A 20 mm thick hatch closes a 960 × 1,250 mm opening in a 20 mm deck and must lie flush. Design the support under each of the two 960 mm edges; other supports take the long edges.

From the opening's edge, 30 mm is free under the deck before a cross beam begins. Towards the opening you may go 90 mm, since a battery comes up through there. Two sunk M12 × 40 screws hold the hatch at each of these edges, 35 mm in from the edge and 390 mm to either side of the middle. The hatch weighs 200 kg, and the worst cargo puts 46 kN on the 70 mm of it next to this edge. Make it for 120 a year. The deck is welded, and heat will have moved things a little by the time the hatch goes on.

The hatch has to rest level with the deck, and both are 20 mm thick, so a flat bar against the deck's underside puts its top at the right height with no packing.

I saw it from 90 × 20 S235 bar. Thirty millimetres lie under the deck, to bear against it, and 60 reach into the opening, which supports the hatch beyond the screws at 35 and leaves 30 mm spare for the battery. The 46 kN, taken 35 mm in from the opening's edge, bends the bar at 46,000 × 35 / 64,000 = 25 MPa. At 1,020 mm it runs 30 mm past the opening at both ends, so it's welded there too.

There's no room for a plain fillet along its length, though: the bar's back fills the 30 mm up to the cross beam, and a fillet in the opening would hold the hatch up. On its end welds alone the bar would bend at 46,000 × 960 / 8 / 6,000 = 920 MPa, far over the 235 that S235 bears. So I'm asking the deck's designer for a 6 mm bevel at 45° on the deck's lower edge, along both 960 mm sides of the opening. It's cut before the bar goes on, then filled with weld and ground flush. The bar's back then bears up against the deck 30 mm behind, and the weld takes 46 × 65 / 30 = 100 kN, or 100,000 / (960 × 6) = 17 MPa.

The thickness suits the screws as well: 40 mm less the hatch's 20 leaves 20 mm of thread, the full depth of the bar. The two M12 holes go right through, 20 mm off the bar's middle. They're drilled and tapped after welding, so the heat can't shift them away from the hatch.

The model, in build123d:

```python
"""Large end ledge. x points away from the opening, whose edge is at x = 15; y runs along the bar, and z up from its underside."""

from collections import namedtuple
from build123d import *

HEAVY = 20
Hatch = namedtuple("Hatch", "x y w l screws eye_turn")
LARGE = Hatch(0, 1055, 960, 1250, [(x, y) for y in (-590, 590) for x in (-390, 390)], 50)
LEDGE_W, LEDGE_LAP = 90, 30
ON_Z0 = (Align.CENTER, Align.CENTER, Align.MIN)


def ledge_at(size):
    """From the middle of an opening to the middle of the ledge under its edge."""
    return size / 2 + LEDGE_LAP - LEDGE_W / 2


LARGE_LEDGE_HOLES = [(y - ledge_at(LARGE.l), x) for x, y in LARGE.screws if y > 0]
width = LEDGE_W
thickness = HEAVY
length = LARGE.w + 2 * LEDGE_LAP
holes = LARGE_LEDGE_HOLES
thread = 12

with BuildPart() as bar:
    Box(width, length, thickness, align=ON_Z0)
    if holes:
        with Locations(*holes):
            Hole(thread / 2)

result = bar.part
```
